Three leads run from a drone's power board out to each folding arm, and they shift and work at their solder joints whenever the arm is folded or opened. This part holds them fast between board and hinge. It fixes to the frame's lower plate, which is 1.9 mm thick, can be cut to suit, and has 20 mm of free room below. An upper plate lies 31.75 mm above. Measured from the lower plate's top and the arm's centre line, two supply leads of 3.2 mm diameter pass 18.9 mm up and 6.3 mm to either side; a signal lead of 1.6 mm passes 23.9 mm up and 5.4 mm to one side. That side changes from arm to arm. The leads already have their ends fitted, so they can't be threaded through. Vibration is constant. 900 are needed a year.

Rubber grips a lead without cutting its insulation and keeps its hold under vibration. The clamp is therefore a flat shape, laser-cut from 4 mm EPDM sheet, and needs no mould.

Each hole is smaller than its lead, so that the rubber squeezes it: 2.6 mm for a supply lead and 1.2 mm for the thin one. Holes only 4% smaller would be too little: that comes to 0.13 mm on a supply lead and 0.06 mm on the thin one, while a laser cuts 4 mm rubber only to about 0.2 mm, so a hole could come out loose. These squeeze by 0.6 mm and 0.4 mm, and a hole cut 0.2 mm too wide still squeezes by 0.4 mm or 0.2 mm. Since the leads can't be threaded, every hole is open to an edge. The supply leads are pushed in from the two sides through slits 1.6 mm high, which spring back behind a 3.2 mm lead. The thin one is pushed in from above. With a slot as wide as its hole, no rubber would close over the lead and vibration could work it out. Above the hole there is therefore only a slit of 0.4 mm, which springs back over the 1.6 mm lead.

The foot passes through a 12.6 mm slot in the plate. Below it, barbs spread to 14.6 mm, which catches 1 mm at each end, and taper so that the foot snaps in by hand. No screw is needed. The body is 21 wide and 27.5 high, and stays under the upper plate. Turned round, the same piece serves an arm with its signal lead on the other side.

The part in build123d (millimetres):

```python
"""Lead clamp. Grips an arm's three leads between their solder joints and the hinge; its barbed foot snaps into the lower plate.
Drawn flat: y is the height over the lower plate's top, and x = 0 is the arm's centre line."""

import math
from build123d import *

GAP = 31.75  # between the plates
LOWER_T = 1.9
CLAMP, CLAMP_T, CLAMP_FOOT, CLAMP_BARB, CLAMP_SLIT = (21, 27.5), 4, 13, (0.8, 3), 1.6
ARM_LEADS = ((3.2, 6.3, 3), (3.2, -6.3, 3), (1.6, 5.4, 8))  # diameter, place to the side of the arm's centre line, and height over the middle of the gap
LEAD_HOLES, THIN_SLIT = (2.6, 2.6, 1.2), 0.4  # the holes squeeze their leads even when the laser cuts them 0.2 too wide

with BuildPart() as clamp:
    with BuildSketch():
        RectangleRounded(*CLAMP, 2, align=(Align.CENTER, Align.MIN))
        Rectangle(CLAMP_FOOT, LOWER_T, align=(Align.CENTER, Align.MAX))
        with Locations((0, -LOWER_T)):
            Trapezoid(CLAMP_FOOT + 2 * CLAMP_BARB[0], CLAMP_BARB[1], 60, rotation=180, align=(Align.CENTER, Align.MIN))
        for (_, aside, high), hole in zip(ARM_LEADS, LEAD_HOLES):
            with Locations((aside, GAP / 2 + high)):
                Circle(hole / 2, mode=Mode.SUBTRACT)
        for d, aside, high in ARM_LEADS[:2]:  # the supply leads are pushed in from the sides
            with Locations((aside + math.copysign(d, aside), GAP / 2 + high)):
                Rectangle(2 * d, CLAMP_SLIT, mode=Mode.SUBTRACT)
        _, aside, high = ARM_LEADS[-1]  # the thin lead is pushed in from above, and the slit closes over it
        with Locations((aside, GAP / 2 + high)):
            Rectangle(THIN_SLIT, CLAMP[1], align=(Align.CENTER, Align.MIN), mode=Mode.SUBTRACT)
    extrude(amount=CLAMP_T)

result = clamp.part
```
